- The rim of a free-running caster wheel, 30 mm over its tyre.
- Datum: the wheel's mid-plane and axis.
- Tyre: rubber, 11 mm wide, slack bore 18.5 mm, with an inner rib 2 mm wide at mid-width and 16.9 mm in bore. It wants 0.5 mm of stretch on the diameter.
- Axle: a fixed aluminium journal, 11.85 mm across.
- Side stops: two steel washers 20 mm across, with 12.2 mm between their faces. The rubber must never rub on them.
- Load 12 N; no oil; desk dust.
- Two a year.

The rim is its own bearing, so it is acetal, which slides dry on aluminium and on the steel washers. Over a bore of 12 mm and a width of 11.8 mm, 12 N presses with under 0.1 MPa.

The width keeps the rubber clear. The rim is 0.8 mm wider than the tyre and stands out 0.4 mm on each side, so acetal meets the washer first wherever the wheel drifts. Between the washers it still has 0.4 mm of float.

The seat is 19 mm across with a groove of 17.4 × 2 mm for the tyre's rib, which gives the 0.5 mm of stretch. Below the groove 2.7 mm of wall remains. Seat, groove and reamed bore are turned in one chucking, so the tyre runs true. The outer edges have 0.5 mm chamfers for fitting the tyre, and one end of the bore has a 0.3 mm lead-in for the journal.

The part in CadQuery (millimetres):

```python
"""Caster rim. Wider than its tyre, so that acetal runs against the washers and the rubber stays clear

z runs along the axis from one end face, so the wheel's mid-plane lies at z = 5.9.
"""

import cadquery as cq

RIM_D, RIM_EDGE = 19, 0.5
GROOVE_D, GROOVE_W = 17.4, 2  # takes the tyre's inner rib
CASTER_RIM_W, CASTER_BORE, CASTER_LEAD_IN = 11.8, 12, 0.3


def rim_blank(width):
    groove = (
        cq.Workplane("XY")
        .workplane(offset=(width - GROOVE_W) / 2)
        .circle(RIM_D / 2 + 1)
        .circle(GROOVE_D / 2)
        .extrude(GROOVE_W)
    )
    return (
        cq.Workplane("XY")
        .circle(RIM_D / 2)
        .extrude(width)
        .edges("%CIRCLE")
        .chamfer(RIM_EDGE)
        .cut(groove)
    )


blank = rim_blank(CASTER_RIM_W)
result = (
    blank.faces(">Z")
    .workplane(origin=(0, 0, CASTER_RIM_W))
    .cskHole(CASTER_BORE, CASTER_BORE + 2 * CASTER_LEAD_IN, 90)
)
```
